The wheel of a restaurant robot turns round this fixed shaft, which also carries the motor's stator. Along the axis from the tyre's middle, outward positive, it meets a 15 × 32 × 9 bearing at 19 to 28, a stator with a 20 mm bore at −11 to 11 with a 6 × 6 × 18 key, a 17 × 35 × 10 bearing at −29 to −19, and a 17 mm lip seal at −34.6 to −29.6. An arm clamps it from −70 to −38 in a seat 16.1 wide, between faces 12 mm apart. A 7 mm cable must come in from the arm's end, through a rubber bung for an 8 mm bore, and its cores, up to 2.4 mm thick, leave between bearing and stator, through two silicone bushes for 6 mm holes. The tyre, of 82.5 mm radius, brings 340 N upward and 200 N sideways; the motor's reaction is 15 Nm. Both bearings' inner rings stand still. Yearly need: 3,000.

The order of fitting gives the steps: 16, 17 and 22 mm from the arm's side, then 20 and 15. The 22 mm collar, from −19 to −11, separates bearing and stator.

The weakest section is at the arm's face, where the shaft has 12 mm flats and an 8 mm bore: about 277 mm³. It sees 340 × 38 + 200 × 82.5 = 29.4 Nm, or 106 MPa in bending. The motor's 15 Nm adds at most 55 MPa in shear, as in a 12 mm tube with an 8 mm bore. Together that is 143 MPa, under half of the 305 MPa at which normalised C45 yields, so C45 is strong enough without hardening.

The seal is another matter: its lip turns with the wheel and rubs on the 17 mm seat, and would wear a groove into soft C45. From −35 to −29 that seat must be induction-hardened to at least 45 HRC.

The part is turned and bored from bar, then the flats and the 3.5 mm deep keyway are milled, the seal's track is hardened, and the three seats are ground in one setting. The bearing seats are 0.02 under size: the inner rings don't turn, so they may slide on by hand. The stator's seat is 0.04 over.

The bore runs through the collar. A 6 mm cross hole lets the cores out to both sides there, where the shaft is thickest.

CAD program (CadQuery, mm):

```python
"""Motor shaft."""

from math import radians, tan
import cadquery as cq

END_FLOAT = 0.2
DRUM_FLOOR = 19
COVER_HUB_END = -36.5
OUTER_BEARING = (15, 32, 9)
INNER_BEARING = (17, 35, 10)
INNER_BEARING_Z = -19
BEARING_PLAY = 0.02
STACK = 22
STATOR_BORE = 20
SHAFT_END, SHAFT_D, SHAFT_FLATS, SHAFT_BORE, SHAFT_COLLAR = -71, 16, 12, 8, 22
KEY_W = 6
KEY_L = 18
KEY_DEPTH = 3.5

OUTER_BEARING_END = DRUM_FLOOR + OUTER_BEARING[2]
LEAD_WAY_Z, LEAD_WAY_D = -15, 6  # the motor's leads leave the shaft's bore here, two to each side
FLATS_END = COVER_HUB_END - 1
INNER_SEAT_R = (INNER_BEARING[0] - BEARING_PLAY) / 2
OUTER_SEAT_R = (OUTER_BEARING[0] - BEARING_PLAY) / 2
SHAFT_TIP, SHAFT_SHOULDER = OUTER_BEARING_END - 0.5, DRUM_FLOOR - END_FLOAT  # the float keeps the screws that close the wheel's hub from loading the bearings
SHAFT_INBOARD = [(SHAFT_D / 2 - 0.8, SHAFT_END), (SHAFT_D / 2, SHAFT_END + 0.8), (SHAFT_D / 2, FLATS_END), (INNER_SEAT_R, FLATS_END + 1.5), (INNER_SEAT_R, INNER_BEARING_Z), (SHAFT_COLLAR / 2, INNER_BEARING_Z)]
SHAFT_OUTBOARD = [(OUTER_SEAT_R - 0.6, SHAFT_TIP), (OUTER_SEAT_R, SHAFT_TIP - 0.6), (OUTER_SEAT_R, SHAFT_SHOULDER), (STATOR_BORE / 2 - 0.5, SHAFT_SHOULDER),
                  (STATOR_BORE / 2 + 0.02, SHAFT_SHOULDER - 2), (STATOR_BORE / 2 + 0.02, -STACK / 2), (SHAFT_COLLAR / 2, -STACK / 2)]  # the stator is 0.04 tight
SHAFT_BORE_END = LEAD_WAY_Z + SHAFT_BORE / 2
KEY_SEAT = cq.Plane(origin=(0, KEY_DEPTH - STATOR_BORE / 2, 0), xDir=(0, 0, 1), normal=(0, -1, 0))

bore = SHAFT_BORE / 2
shaft = (
    cq.Workplane("XZ")
    .polyline([*SHAFT_INBOARD, *SHAFT_OUTBOARD[::-1], (0, SHAFT_TIP), (0, SHAFT_BORE_END + bore * tan(radians(20))), (bore, SHAFT_BORE_END), (bore, SHAFT_END)])
    .close()
    .revolve(360, (0, 0, 0), (0, 1, 0))
)
flats = (
    cq.Workplane("XY", origin=(0, 0, SHAFT_END - 1))
    .pushPoints([(0, SHAFT_FLATS / 2 + 2.5), (0, -SHAFT_FLATS / 2 - 2.5)])
    .rect(20, 5)
    .extrude(FLATS_END - SHAFT_END + 1)
)
lead_way = cq.Workplane("XZ", origin=(0, 0, LEAD_WAY_Z)).circle(LEAD_WAY_D / 2).extrude(SHAFT_COLLAR, both=True)
key_slot = cq.Workplane(KEY_SEAT).slot2D(KEY_L, KEY_W).extrude(KEY_W)

result = shaft.cut(flats).cut(lead_way).cut(key_slot)
```
